- Job: rear wall of a worn robot's backpack; it carries four motor drivers and the controls.
- Datum: hip axis at mid-width; y across, z up.
- Side plates: inner faces 298.4 mm apart. From outside come M5 screws 22 mm ahead of the panel's rear face, at z = 163 and 347, and an M3 26 mm ahead, at z = 334.
- Drivers, inside: 100 x 64 mm, M3 holes 92 x 56 mm apart, centred at (±88, 324), (0, 236) and (0, 168). They need cooling air.
- Batteries: 62 mm wide, 135 mm high, standing at z = 120, y = ±89. Each is lifted 28 mm and drawn out to the rear.
- Controls: 16 mm stop at (−14, 343); 12 mm bodies at (20, 343), (−16, 312) and (20, 312). Cable bushes for 20 mm holes at (±24, 284).
- Hands touch every edge.

The side screws come in from outside, so the panel needs something to meet them. Both edges are bent forward into 34 mm flanges, which also stiffen a thin sheet against a hand on the stop button. Clinch nuts in the flanges leave nothing to hold with a second key.

The sheet is 5052, 1.9 mm thick, which bends cleanly at 2 mm inner radius. It stands from z = 132 to 365.

A lifted battery occupies z = 148 to 283. Its window is 68 by 141 mm, 3 mm clear all round, and leaves 26 mm of panel beside the flange.

The drivers stand on clinched standoffs in 4.2 mm holes, so no screw heads show outside. Behind each board five slots, 8 by 54 mm, let air through.

Everything is cut flat before bending. The edges, flanges included, are then broken, because people reach in for the batteries.

CAD program (build123d, mm):

```python
"""Rear panel. x across the wearer, y forward from the outer face, z up the back."""

from math import cos, radians, sin
from build123d import *

THIN = 1.9
THIN_R = 2  # inner bend radius
CLINCH_HOLE = {3: 4.2, 4: 5.4, 5: 6.4}
STANDOFF_D = 4.2
PACK_W = 306
PACK_REAR = 282
REAR_Z, REAR_FLANGE, REAR_SCREWS = (132, 365), 34, ((260, 163), (260, 347))
CORNER_SCREWS = [(241, 334), (256, 334)]  # the two small heads at the top of each side: into the shelf, and into the rear panel
BATTERY, BATTERY_Y, BATTERY_Z, BATTERY_R = (72, 62, 135), 89, 120, 4
BATTERY_LIFT, BATTERY_PLAY = 28, 3  # unplugged, each lifts off the tray and comes out through a window of the rear panel
DRIVER, DRIVER_AT = (100, 64), [(-88, 324), (88, 324), (0, 236), (0, 168)]  # inside the rear panel: hips, then knees
BOARD_EDGE = 4
STOP_AT, RELEASE_AT, SWITCH_AT, CHARGE_AT, WIRE_HOLES, WIRE_HOLE_D = (-14, 343), (20, 343), (-16, 312), (20, 312), [(-24, 284), (24, 284)], 20
STOP_HOLE = 16
SWITCH_HOLE = 12
SIDE_Y = PACK_W / 2 - THIN
INSIDE_Y = SIDE_Y - THIN


def polar(radius, angle):
    return Vector(radius * cos(radians(angle)), radius * sin(radians(angle)))


def corners_of(length, width):
    return [Pos(x * length / 2, y * width / 2) for x in (-1, 1) for y in (-1, 1)]


def board_holes(size):
    return corners_of(size[0] - 2 * BOARD_EDGE, size[1] - 2 * BOARD_EDGE)


def walk(start, heading, steps, thickness):
    """Points and headings along the middle of a strip. A step is a length, or a bend (inner radius, angle to the left)."""
    poses = [(Vector(start), heading)]
    for step in steps:
        point, way = poses[-1]
        if isinstance(step, tuple):
            radius, hand = step[0] + thickness / 2, 90 if step[1] > 0 else -90
            poses.append((point + polar(radius, way + hand) + polar(radius, way + step[1] - hand), way + step[1]))
        else:
            poses.append((point + polar(step, way), way))
    return poses


def strip_section(start, heading, steps, thickness):
    """The edge view of a bent strip."""
    poses = walk(start, heading, steps, thickness)
    faces = [[point + polar(thickness / 2, way + hand) for point, way in poses] for hand in (90, -90)]
    with BuildSketch() as section:
        with BuildLine():
            for points in faces:
                for k, step in enumerate(steps):
                    if isinstance(step, tuple):
                        TangentArc(points[k], points[k + 1], tangent=polar(1, poses[k][1]))
                    else:
                        Line(points[k], points[k + 1])
            Line(faces[0][0], faces[1][0])
            Line(faces[0][-1], faces[1][-1])
        make_face()
    return section.sketch


def channel_section(width, left, right, thickness, radius):
    """A channel that lies on y = 0 and opens upward; outside sizes."""
    corner = radius + thickness
    return strip_section(((thickness - width) / 2, left), -90, [left - corner, (radius, 90), width - 2 * corner, (radius, 90), right - corner], thickness)


with BuildPart() as panel:
    extrude(Pos(Z=REAR_Z[0]) * channel_section(2 * INSIDE_Y, REAR_FLANGE, REAR_FLANGE, THIN, THIN_R), REAR_Z[1] - REAR_Z[0], dir=(0, 0, 1))
    with BuildSketch(Plane.XZ):
        with Locations(*DRIVER_AT):
            with Locations(*board_holes(DRIVER)):
                Circle(STANDOFF_D / 2)
            with GridLocations(14, 0, 5, 1):
                SlotOverall(DRIVER[1] - 10, 8, rotation=90)  # air passes behind each driver
        with Locations(*[(hand * BATTERY_Y, BATTERY_Z + BATTERY_LIFT + BATTERY[2] / 2) for hand in (-1, 1)]):
            RectangleRounded(*[side + 2 * BATTERY_PLAY for side in BATTERY[1:]], BATTERY_R)
        for diameter, places in ((STOP_HOLE + 0.2, [STOP_AT]), (SWITCH_HOLE + 0.2, [SWITCH_AT, CHARGE_AT, RELEASE_AT]), (WIRE_HOLE_D, WIRE_HOLES)):
            with Locations(*places):
                Circle(diameter / 2)
    extrude(amount=-THIN, mode=Mode.SUBTRACT)
    for size, places in ((5, REAR_SCREWS), (3, CORNER_SCREWS[1:])):
        with Locations(*[Plane.YZ * Pos(PACK_REAR - x, z) for x, z in places]):
            Hole(CLINCH_HOLE[size] / 2)

result = panel.part
```
